- Holds a long 2 mm shaft at the right distance from a 12 mm gearmotor, so that a fine spur pair between them meshes properly.
- Datum: the motor's face and output axis.
- Motor: centring boss 4 mm across, 0.7 high; two M1.6 holes 9 mm apart, 2.1 deep.
- Shaft: 1.97 mm, parallel to the motor's, 7.4 mm to one side and 2.9 up.
- Gears: module 0.3, 36 and 17 teeth, starting 3.1 mm from the motor's face.
- A cover lies 6.1 mm above the motor's axis, a stop 3.4 mm below it.
- The gears push the shaft with 7 N at 233 rpm, in strokes of about a second.
- 50 a year.

What matters is one distance: 0.3 × (36 + 17) / 2 = 7.95 mm between the motor's boss and the shaft. Both bores are milled in one set-up, so the machine sets it and not the housing.

Acetal can be bearing and bracket in one, because 7 N for a second at a time is little. The shaft runs in a 2.05 mm bore, with 0.08 mm of play, and the boss fits a 4.03 mm bore closely.

The thickness follows from the M1.6 x 3 screws. They need 1.4 mm under the head, which leaves 1.6 mm of thread in the motor's 2.1 mm, and the heads sink 1.3 mm to lie flush. That makes 2.7 mm and leaves 0.4 mm to the gears.

The outline is a rounded rectangle, 16.9 × 8.4 mm, with about 1.5 mm of wall round the shaft. It ends 5.4 mm above and 3 mm below the motor's axis, inside the room given.

The part in CadQuery (millimetres):

```python
"""Motor bracket. Lies on the gearmotor's face and bears the worm shaft beside its pinion, so that the spur pair keeps its distance."""

import math
import cadquery as cq

LEAD_IN = 0.3  # chamfer on a bore or pocket that takes a piece
SMALL_HEAD = 3.4
N20_HOLES = 9
N20_BOSS = 4
N20_GRIP = 1.4
PIVOT_Z = 51.8
FINE_PLAY = 0.03
FINE_M = 0.3
WORM_M = 0.4
WORM_D = 4.6
WORM_WHEEL_TEETH = 16
WORM_Z = PIVOT_Z + (WORM_D + WORM_M * WORM_WHEEL_TEETH) / 2
BRACKET_T, BRACKET_EDGE, BRACKET_UNDER = 2.7, 2.5, 3
SHAFT_TEETH = 17
HOOK_GEAR_TEETH = 36
HOOK_MOTOR_Z = 54.4
HOOK_MOTOR_Y = math.sqrt((FINE_M * (SHAFT_TEETH + HOOK_GEAR_TEETH) / 2) ** 2 - (WORM_Z - HOOK_MOTOR_Z) ** 2)

BRACKET_BORE, BRACKET_SHAFT_BORE = (-HOOK_MOTOR_Y, WORM_Z - HOOK_MOTOR_Z), 2.05  # acetal wants more play than bronze

bracket = (
    cq.Workplane("XY")
    .moveTo(BRACKET_BORE[0] - BRACKET_EDGE, -BRACKET_UNDER)
    .rect(
        N20_HOLES / 2 - BRACKET_BORE[0] + 2 * BRACKET_EDGE,
        BRACKET_UNDER + BRACKET_BORE[1] + BRACKET_EDGE,
        centered=False,
    )
    .extrude(BRACKET_T)
    .edges("|Z")
    .fillet(BRACKET_EDGE)
    .faces(">Z")
    .workplane(origin=(0, 0, BRACKET_T))
    .pushPoints([(0, 0)])
    .hole(N20_BOSS + FINE_PLAY)
    .pushPoints([BRACKET_BORE])
    .cskHole(BRACKET_SHAFT_BORE, BRACKET_SHAFT_BORE + 2 * LEAD_IN, 90)
    .rarray(N20_HOLES, 1, 2, 1)
    .cboreHole(1.8, SMALL_HEAD, BRACKET_T - N20_GRIP)
)

result = bracket
```
